- Ballast for a floor lamp's base; 2,000 a year. It should weigh 5.5 to 7 kg.
- It lies under a 0.9 mm sheet cover and must enter through the cover's 274 mm opening. From the cover's underside to the closing plate below there are 22.2 mm.
- Datum: centre of the top face, seen from below, x toward the cord's entry.
- At the centre, a 12 mm threaded post passes through, with a nut and washer up to 21 mm across beneath. They clamp cover and weight, 7.9 mm thick together. A 5 mm key pin passes at (14, -13).
- Below the top it houses a terminal block, 18 × 22 × 12 mm, held by an M3 screw at (45, 0), and an M4 earth screw at (45, 35).
- A 6.4 mm cord enters along x, 13.6 mm below the top. Its strain relief, 12 mm across, reaches in to 132 mm from the centre.
- The closing plate takes four M3 screws at (±80, ±80).
- Dry rooms.

Ballast that must also house wiring suits grey iron, sand cast: the pocket costs no machining. The disc is 270 mm across and 22.2 mm high, with a 180 mm pocket, and weighs about 6.3 kg.

The pocket leaves a 7 mm web, which with the 0.9 mm cover gives the clamped 7.9 mm. The 15.2 mm below it takes the 12 mm terminal block. Most of the iron stays in the outer ring, where the closing plate's screws go.

An open channel, 16.5 mm wide at its floor and 17.5 mm at its open side, leads the cord out. A notch of 8 mm radius at the edge gives the strain relief more room.

The mould lifts off the pattern toward the open side, so walls have 2° of draft, the pocket's corner an 8 mm radius and the channel's 4 mm. Holes are drilled afterwards: 12.5 mm for the post, 5.3 mm for the key, and tapped holes for the screws. The rim's holes are drilled 9.5 mm deep for 8 mm of thread. The seats of cover, nut and earth tags stay bare, so that the iron is earthed.

The part in OpenSCAD (millimetres):

```openscad
/*
Weight. The flat top lies on z = 0, the rim points up as it is moulded.
The seats of cover, nut and earth tags are left unpainted.
*/

$fn = 96;
FN_LARGE = 360;  // for the rim and the pocket
eps = 0.01;

POST_CLEAR = 12.5;
BASE_H = 27;
COVER_T = 0.91;
PAD_T = 3;
GUARD_T = 0.91;
WEIGHT_D = 270;
POCKET_D = 180;
WEB_T = 7;
CHANNEL_W = 18;
DRAFT = 2;
CAST_R = 4;
NOTCH_R = 8;
KEY_AT = [14, -13];  // the pin that keys the post to cover and weight
KEY_CLEAR = 5.3;
EARTH_AT = [45, 35];  // in the weight's pocket: M4 earth screw, terminal block
EARTH_D = 4;
BLOCK_AT = [45, 0];
SCREW_D = 3;
GUARD_PITCH = 160;
GUARD_TAP = 8;
GUARD_DRILL = 9.5;
WEIGHT_H = BASE_H - COVER_T - PAD_T - GUARD_T;
GUARD_SCREWS = [for (x = [-1, 1], y = [-1, 1]) [x * GUARD_PITCH / 2, y * GUARD_PITCH / 2]];
SLOPE = tan(DRAFT);

drilled = true;

pocket_h = WEIGHT_H - WEB_T;
channel_floor = CHANNEL_W / 2 - WEIGHT_H * SLOPE;

function drill_point(d) = d / 2 / tan(59);

// Half the section of a drafted recess, with a fillet r between floor and wall.
module recess_half(floor_r, height, r, steps = 24) {
    centre = [floor_r + r * SLOPE - r / cos(DRAFT), r];
    polygon(concat(
        [[0, 0]],
        [for (i = [0:steps])
            let (a = -90 + (90 - DRAFT) * i / steps)
            centre + r * [cos(a), sin(a)]],
        [[floor_r + height * SLOPE, height], [0, height]]
    ));
}

// A drilled hole along z, with its point.
module blind_hole(d, mouth, end) {
    rotate_extrude()
        polygon([
            [0, end - drill_point(d)],
            [d / 2, end],
            [d / 2, mouth + eps],
            [0, mouth + eps]
        ]);
}

module pocket() {
    translate([0, 0, WEB_T])
        rotate_extrude($fn = FN_LARGE)
            recess_half(POCKET_D / 2 - pocket_h * SLOPE, pocket_h + eps, 2 * CAST_R);
}

module channel() {
    translate([0, 0, WEB_T])
        rotate([90, 0, 90])
            linear_extrude(WEIGHT_D)
                hull()
                    for (side = [0, 1])
                        mirror([side, 0])
                            recess_half(channel_floor, WEIGHT_H, CAST_R);
}

module notch() {
    translate([WEIGHT_D / 2, 0, -eps])
        cylinder(
            h = WEIGHT_H + 2 * eps,
            r1 = NOTCH_R - eps * SLOPE,
            r2 = NOTCH_R + (WEIGHT_H + eps) * SLOPE
        );
}

module guard_hole() {
    blind_hole(SCREW_D - 0.5, WEIGHT_H, WEIGHT_H - GUARD_DRILL);
    translate([0, 0, WEIGHT_H - GUARD_TAP])
        cylinder(h = GUARD_TAP + eps, d = SCREW_D);
}

module weight() {
    difference() {
        cylinder(
            h = WEIGHT_H,
            r1 = WEIGHT_D / 2,
            r2 = WEIGHT_D / 2 - WEIGHT_H * SLOPE,
            $fn = FN_LARGE
        );
        pocket();
        channel();
        notch();

        if (drilled) {
            for (hole = [
                [[0, 0], POST_CLEAR],
                [KEY_AT, KEY_CLEAR],
                [EARTH_AT, EARTH_D],
                [BLOCK_AT, SCREW_D]
            ])
                translate([hole[0].x, hole[0].y, -eps])
                    cylinder(h = WEIGHT_H, d = hole[1]);
            for (at = GUARD_SCREWS)
                translate(at)
                    guard_hole();
        }
    }
}

weight();
```
